On one side of a robot's wrist a cable loop lies in an open cast chamber, and this piece closes it against oil and hose water to IP67, takes knocks from sheet metal, and comes off for service, 300 a year. The chamber's flat joint is outlined by an R 168 arc about A and an R 108 arc about B, 272 mm from A, with their tangents, and its rim is 16 mm wide. Twelve M6 threads lie 9.5 mm inside that outline: about A at ±160°, ±120° and ±77° from the line to B, about B at ±77° and ±26°, and halfway along both tangents; a cable clamp inside stands 1.5 mm above the joint, and every kilogram here costs the arm payload.

The cover hangs at the far end of the arm, so I cast it in aluminium A356; iron would weigh 2.7 times as much. At this number a sand mould does, and the shape is made to leave it: the skirt leans inward, and a smooth dome rises from it to a flat crown.

The dome is 38 mm high and 7 mm thick at the crown. Knocks glance off its rounded shoulder, and the hollow clears the clamp by far.

The rim is 16 mm wide like the chamber's. Its joint face is milled flat for a bead of sealant. At each screw a column of metal runs up into the dome, with an 11 mm counterbore down to a seat 15 mm above the joint. The heads sink into the shoulder, where nothing catches them, and the clamping force goes straight down to the joint.

The model, in CadQuery:

```python
"""Wrist cable cover."""

import math
import cadquery as cq

STOCK = 3
CLEARANCE = {3: 3.2, 5: 5.5, 6: 6.6, 8: 9, 10: 11, 12: 13.5, 16: 17.5, 20: 22, 24: 26}
TRAIN_SPAN = 272
CASE_R = 168
CASE_LOBE_R = 108
CASE_RIM = 16
COVER_HEIGHT = 38
SCREW_INSET = 9.5
COVER_SKIRT = 14
WRIST_CROWN = (96, 255, 74)


def polar(radius, angle):
    return radius * math.cos(math.radians(angle)), radius * math.sin(math.radians(angle))


def egg(ra, span, rb, z):
    """Two circles and the tangents between them."""
    lean = math.degrees(math.acos((ra - rb) / span))
    big = [polar(ra, t) for t in (lean, 180, -lean)]
    small = [(span + x, y) for x, y in (polar(rb, t) for t in (-lean, 0, lean))]
    return (
        cq.Workplane("XY", origin=(0, 0, z))
        .moveTo(*big[0])
        .threePointArc(big[1], big[2])
        .lineTo(*small[0])
        .threePointArc(small[1], small[2])
        .close()
        .val()
    )


def rim_point(share, angle):
    """A point on the rim, on the line of the screws; share runs from A to B."""
    x, y = polar(CASE_R + share * (CASE_LOBE_R - CASE_R) - SCREW_INSET, angle)
    return x + share * TRAIN_SPAN, y


FLANK = math.degrees(math.acos((CASE_R - CASE_LOBE_R) / TRAIN_SPAN))
COVER_SCREWS = [rim_point(share, side * angle) for share, angle in ((0, 160), (0, 120), (0, FLANK), (0.5, FLANK), (1, FLANK), (1, 26)) for side in (1, -1)]
COVER_SEAT, COVER_COUNTERBORE = 15, 11


def dome(crown, inset, height):
    """A drafted skirt on a case's outline, and an elliptic shoulder from there to the crown."""
    rim = CASE_R - inset - 0.5, TRAIN_SPAN, CASE_LOBE_R - inset - 0.5
    arc = [polar(1, angle) for angle in range(3, 84, 10)]
    sections = []
    for point in arc:
        inward, upward = ((v - first) / (last - first) for v, first, last in zip(point, arc[0], arc[-1]))
        large, span, small = (a + (b - a) * inward for a, b in zip(rim, crown))
        sections.append(egg(large, span, small, COVER_SKIRT + (height - COVER_SKIRT) * upward))
    foot = egg(CASE_R - inset, TRAIN_SPAN, CASE_LOBE_R - inset, -STOCK)
    skirt = cq.Workplane(obj=cq.Solid.makeLoft([foot, sections[0]]))
    shoulder = cq.Workplane(obj=cq.Solid.makeLoft(sections))
    return skirt.union(shoulder)


def cover_room(crown):
    """The hollow of a domed cover, round its screw posts."""
    pocket = dome(crown, CASE_RIM, COVER_HEIGHT - 7)
    post = (
        cq.Workplane("XZ")
        .polyline([(0, -STOCK), (9.5, -STOCK), (11, COVER_HEIGHT), (0, COVER_HEIGHT)])
        .close()
        .revolve(360, (0, 0, 0), (0, 1, 0))
    )
    for x, y in COVER_SCREWS:
        pocket = pocket.cut(post.translate((x, y, 0)))
    return pocket


def domed_cover(crown):
    below = cq.Workplane("XY").rect(1000, 1000).extrude(-2 * STOCK)
    seats = cq.Workplane("XY", origin=(0, 0, COVER_SEAT)).pushPoints(COVER_SCREWS)
    counterbores = seats.circle(COVER_COUNTERBORE / 2).extrude(COVER_HEIGHT)
    screws = (
        cq.Workplane("XY", origin=(0, 0, COVER_SEAT))
        .pushPoints(COVER_SCREWS)
        .circle(CLEARANCE[6] / 2)
        .extrude(-(COVER_SEAT + 1))
    )
    return (
        dome(crown, 0, COVER_HEIGHT)
        .cut(cover_room(crown))
        .cut(below)
        .cut(counterbores)
        .cut(screws)
    )


result = domed_cover(WRIST_CROWN)
```
